- Lower floor of a quadcopter frame. It clamps four arm roots from below and carries a video transmitter behind them.
- Datum: middle of the flight stack, +y to the nose, mm.
- Arm roots lie on top. M3 screws pass up through them at (±28, 29.5), (±26, 18), (±26, -19.5) and (±25.5, -33).
- Flight-stack screws: M3 on 30.5 and 20 squares about the datum. Wires pass through the middle and need a 14 opening.
- Transmitter: centred at y = -64, on a 30.5 square (M3) or a 20 square (M2).
- Two round posts, 5.5 across, stand on top at (±16, -93.5), each held by an M3 screw from below.
- Two struts with 9 mm round ends rest on top at (±29, -0.5), M3.
- At full thrust each arm pulls outward on the plate with about 900 N. The front arms run 31 degrees ahead of the cross axis, the rear ones 40 behind.
- Wet grass, dust and crashes. Low mass matters.
- 3,000 a year, from a metal sheet shop without press tools.

Everything this plate holds is fixed by screws from below, so it can be one flat piece with plain clearance holes: 3.2 mm for M3 and 2.2 mm for M2. I rout it from 2.3 mm 7075-T6 sheet, which needs no die. This alloy pits when wet, so the plate is anodised after routing.

The arms' pull crosses the middle line beside the wire opening. Two arms on one side give 900 × (cos 31° + cos 40°), about 1,460 N. With a 16 mm opening, 33 mm of metal remains there, so the plain stress is about 20 MPa.

Since strength is ample, the outline follows the screws. Round ears surround the root screws, a lug reaches out to each strut, and the tail narrows to a 33.5 mm beam that swells at the board holes. Five windows lighten the beam and leave 3 mm bars between them. They run between the board's two rows of holes. Their corners have a 2 mm radius, so a 3 mm cutter does all the routing.

The part in FreeCAD (millimetres):

```python
"""Tail plate."""

import math
import FreeCAD as App
import Part
from FreeCAD import Vector

FLOOR_T = 2.3
M3_CLEAR, M2_CLEAR = 3.2, 2.2
BIG_PATTERN, SMALL_PATTERN = 30.5, 20  # standard squares of flight controllers and video transmitters
FRONT_POST = (28, 29.5)
REAR_POST = (25.5, -33)
TAIL_POST = (16, -93.5)
FRONT_BOLT, REAR_BOLT = (26, 18), (26, -19.5)
STRUT_BOLT = (29, -0.5)
POST_EAR_R, BOLT_EAR_R = 4, 5
BEAM_W = 33.5
BAY_EAR_R, BAY_BLEND_R, BAY_BLEND_RUN = 3.8, 3, 5.5
TAIL_BAY = -64
TAIL_WINDOW, TAIL_WINDOW_MIDDLE = (11.5, 9), -52.5
WINDOWS, WINDOW_PITCH, WINDOW_R = 5, 12, 2
TAIL_EYE = 16  # opening of the tail plate under the stack
STRUT_EYE_R = 4.5
REAR_EARS = [(*REAR_POST, POST_EAR_R), (37.5, -27.5, -8), (*REAR_BOLT, BOLT_EAR_R)]  # round the screws of the rear arm roots
FRONT_EARS = [(*FRONT_BOLT, BOLT_EAR_R), (39, 23, -8), (*FRONT_POST, POST_EAR_R)]
TAIL_PLATE_FORK = [(0, -95.5, -12), (*TAIL_POST, POST_EAR_R)]
TAIL_PLATE_NECK = (BEAM_W / 2 + 4, -40.5, -4)
STRUT_LUG = [(28.5, -9, -2.5), (*STRUT_BOLT, STRUT_EYE_R), (28.5, 7.5, -2.5)]
TAIL_PLATE_FRONT = (0, 65, -40)


def polar(length, angle, start=(0, 0)):
    return Vector(start[0] + length * math.cos(math.radians(angle)), start[1] + length * math.sin(math.radians(angle)), 0)


def both(*points):
    """Points of the right half, each followed by its twin on the left."""
    return [(side * x, y) for x, y in points for side in (1, -1)]


def square(size, y=0):
    return both((size / 2, y + size / 2), (size / 2, y - size / 2))


ROOT_BOLTS = both(FRONT_BOLT, REAR_BOLT)
STACK_HOLES = square(BIG_PATTERN)  # open through both floors and the arms, for the M3x30 screws that come with the buyer's flight stack
MIDDLE_POSTS = both(FRONT_POST, REAR_POST)


def outline(circles):
    """The face inside a run of circles (x, y, r) and their tangents, anticlockwise; a negative r is a hollow."""
    count = len(circles)
    headings = []
    for (x0, y0, r0), (x1, y1, r1) in zip(circles, circles[1:] + circles[:1]):
        headings.append(math.degrees(math.atan2(y1 - y0, x1 - x0) + math.asin((r0 - r1) / math.hypot(x1 - x0, y1 - y0))))
    edges = []
    for k, (x, y, r) in enumerate(circles):
        arrive, leave = headings[k - 1], headings[k]
        turn = (leave - arrive) % 360 - (360 if r < 0 else 0)
        edges.append(Part.Arc(*[polar(r, arrive - 90 + turn * part, (x, y)) for part in (0, 0.5, 1)]).toShape())
        following = circles[(k + 1) % count]
        edges.append(Part.LineSegment(polar(r, leave - 90, (x, y)), polar(following[2], leave - 90, following[:2])).toShape())
    return Part.Face(Part.Wire(edges))


def symmetric(right_half):
    """The outline of a plate from the circles of its right half, tail to nose."""
    return outline(right_half + [(-x, y, r) for x, y, r in reversed(right_half) if x])


def bay_ear(y):
    """The swelling of a floor plate's edge round a board screw."""
    hollow = BEAM_W / 2 + BAY_BLEND_R
    return [(hollow, y - BAY_BLEND_RUN, -BAY_BLEND_R), (BIG_PATTERN / 2, y, BAY_EAR_R), (hollow, y + BAY_BLEND_RUN, -BAY_BLEND_R)]


def holes(diameter, points):
    """Cutters for round holes through the plate."""
    return [Part.makeCylinder(diameter / 2, FLOOR_T + 2, Vector(x, y, -1)) for x, y in points]


plate = symmetric([*TAIL_PLATE_FORK, *bay_ear(TAIL_BAY - BIG_PATTERN / 2), *bay_ear(TAIL_BAY + BIG_PATTERN / 2)[:2],
                   TAIL_PLATE_NECK, *REAR_EARS, *STRUT_LUG, *FRONT_EARS, TAIL_PLATE_FRONT]).extrude(Vector(0, 0, FLOOR_T))

width, height = TAIL_WINDOW
window = Part.makeBox(width, height, FLOOR_T + 2, Vector(-width / 2, TAIL_WINDOW_MIDDLE - height / 2, -1))
window = window.makeFillet(WINDOW_R, [e for e in window.Edges if e.BoundBox.ZLength > FLOOR_T])
cutters = [window.translated(Vector(0, (k - (WINDOWS - 1) / 2) * WINDOW_PITCH, 0)) for k in range(WINDOWS)]

cutters += holes(TAIL_EYE, [(0, 0)])
cutters += holes(M3_CLEAR, [*ROOT_BOLTS, *STACK_HOLES, *MIDDLE_POSTS, *both(TAIL_POST, STRUT_BOLT), *square(SMALL_PATTERN), *square(BIG_PATTERN, TAIL_BAY)])
cutters += holes(M2_CLEAR, square(SMALL_PATTERN, TAIL_BAY))

result = plate.cut(cutters)
Part.show(result)
```
